This shell encloses the motor of a grain crusher and carries its hopper, up to 200 N. Heights count from the base plate, angles from the gate's direction about the shell's own axis. The hopper's cone lands on the rim at 233 mm; its collar, 185.2 mm outside, enters the top, and 4.2 mm screws reach it at 222 mm, at 40°, 190° and 295°. The motor's fan throws air outward between 14 and 32 mm and draws it in from above the motor, which is 142 mm high. A ridge 56.6 mm wide and 2 mm high crosses under the wall at 0°. Cut-outs needed: switch 22 x 28.5, fuse holder 12.5 with flats 11.5, cord bush 12 with flats 10.8. A 12 mm test finger must stay out. Quantity: 20,000 a year.

The load alone asks for very little: between ten slots of 38 mm, a 0.8 mm wall sees 200 / ((588 − 380) x 0.8) = 1.2 MPa. I use DC01 of that thickness and two rolled beads, at 91 and 147 mm, to stiffen it against knocks.

All openings are pierced while the sheet is flat; then it is rolled, and a 10 mm lap is seam-welded. The outside diameter of 188 mm gives the collar 0.6 mm all round.

Slots of 38 x 5 mm keep the finger out. Ten columns of four start at the fan's level, and nine stand above the motor, where the switch takes the tenth place. The hopper's screws pass through the top row, so they need no holes of their own; the collar covers that row, and three rows are left for air.

Fuse and cord sit between the beads. A notch of 59 x 2.5 mm clears the ridge.

CAD program (CadQuery, mm):

```python
"""Housing."""

from math import cos, degrees, radians, sin
import cadquery as cq

HOUSING_R = 94
HOUSING_H = 233
HOUSING_T = 0.8
HOUSING_SEAM, LAP = 90, 10
BEAD_W, BEAD_H, HOUSING_BEADS = 12, 1.2, (91, 147)
SLOT_L, SLOT_W, SLOT_ROWS, SLOT_PITCH, BANDS = 38, 5, 4, 15, (16, 177)
COLUMNS, COLUMN_STEP = 10, 35
COLUMN_ANGLES = [HOUSING_SEAM + 180 + (k - (COLUMNS - 1) / 2) * COLUMN_STEP for k in range(COLUMNS)]
SWITCH_AT, SWITCH_CUT = (COLUMN_ANGLES[-1], 184), (22, 28.5)  # angle and height on the housing
SLOTS = [(a, z + k * SLOT_PITCH) for z, angles in zip(BANDS, (COLUMN_ANGLES, COLUMN_ANGLES[:-1])) for a in angles for k in range(SLOT_ROWS)]
CHANNEL_NOTCH = (59, 2.5)
BUSH_AT = (104, 125)
BUSH_CUT = (12, 10.8)
FUSE_AT = (315, 125)
FUSE_CUT = (12.5, 11.5)


def on_wall(r, angle, z):
    """A place on a round wall: x along the wall, y up, z outward."""
    c, s = cos(radians(angle)), sin(radians(angle))
    return cq.Workplane(cq.Plane(origin=(r * c, r * s, z), xDir=(-s, c, 0), normal=(c, s, 0)))


def sector(r, t, angle, length, z, h):
    """A stretch of round wall, centred on angle and measured along the middle of the sheet."""
    span = degrees(length / (r - t / 2))
    return (
        cq.Workplane("XZ")
        .moveTo(r - t / 2, z + h / 2)
        .rect(t, h)
        .revolve(span, (0, 0, 0), (0, 1, 0))
        .rotate((0, 0, 0), (0, 0, 1), angle - span / 2)
    )


def beaded_shell(r, t, h, beads, start=0, span=360):
    profile = cq.Workplane("XZ").moveTo(r, 0)
    for z in beads:
        profile = profile.lineTo(r, z - BEAD_W / 2).threePointArc((r + BEAD_H, z), (r, z + BEAD_W / 2))
    profile = profile.lineTo(r, h).lineTo(r - t, h)
    for z in reversed(beads):
        profile = profile.lineTo(r - t, z + BEAD_W / 2).threePointArc((r - t + BEAD_H, z), (r - t, z - BEAD_W / 2))
    profile = profile.lineTo(r - t, 0).close()
    return profile.revolve(span, (0, 0, 0), (0, 1, 0)).rotate((0, 0, 0), (0, 0, 1), start)


def double_d(plane, d, flats):
    y = flats / 2
    x = ((d / 2) ** 2 - y**2) ** 0.5
    return (
        plane.moveTo(-x, -y)
        .lineTo(x, -y)
        .threePointArc((d / 2, 0), (x, y))
        .lineTo(-x, y)
        .threePointArc((-d / 2, 0), (-x, -y))
        .close()
    )


def pierced(shell):
    """The housing's shell, in courses from one row of vents to the next, with its slots and cut-outs."""
    levels = sorted({0, HOUSING_H, BUSH_AT[1], *(z for _, z in SLOTS)})
    housing = cq.Workplane()
    for low, high in zip(levels, levels[1:]):
        course = cq.Workplane("XY", origin=(0, 0, low)).circle(2 * HOUSING_R).extrude(high - low)
        housing = housing.union(shell.intersect(course, clean=False), clean=False)

    # cutters start just outside the wall
    outside, depth = HOUSING_R + HOUSING_T, 6 * HOUSING_T
    cuts = cq.Workplane()
    for slot in SLOTS:
        cuts.add(on_wall(outside, *slot).slot2D(SLOT_L, SLOT_W).extrude(-depth))
    cuts.add(on_wall(outside, *SWITCH_AT).rect(*SWITCH_CUT).extrude(-depth))
    for place, cut in ((BUSH_AT, BUSH_CUT), (FUSE_AT, FUSE_CUT)):
        cuts.add(double_d(on_wall(outside, *place), *cut).extrude(-depth))

    notch = sector(HOUSING_R, HOUSING_T, 0, CHANNEL_NOTCH[0], 0, CHANNEL_NOTCH[1])
    return housing.cut(cuts, clean=False).cut(notch, clean=False)


shell = beaded_shell(HOUSING_R, HOUSING_T, HOUSING_H, HOUSING_BEADS, HOUSING_SEAM).union(
    beaded_shell(HOUSING_R + HOUSING_T, HOUSING_T, HOUSING_H, HOUSING_BEADS, HOUSING_SEAM, degrees(LAP / HOUSING_R))  # lap, outside
)

result = pierced(shell)
```
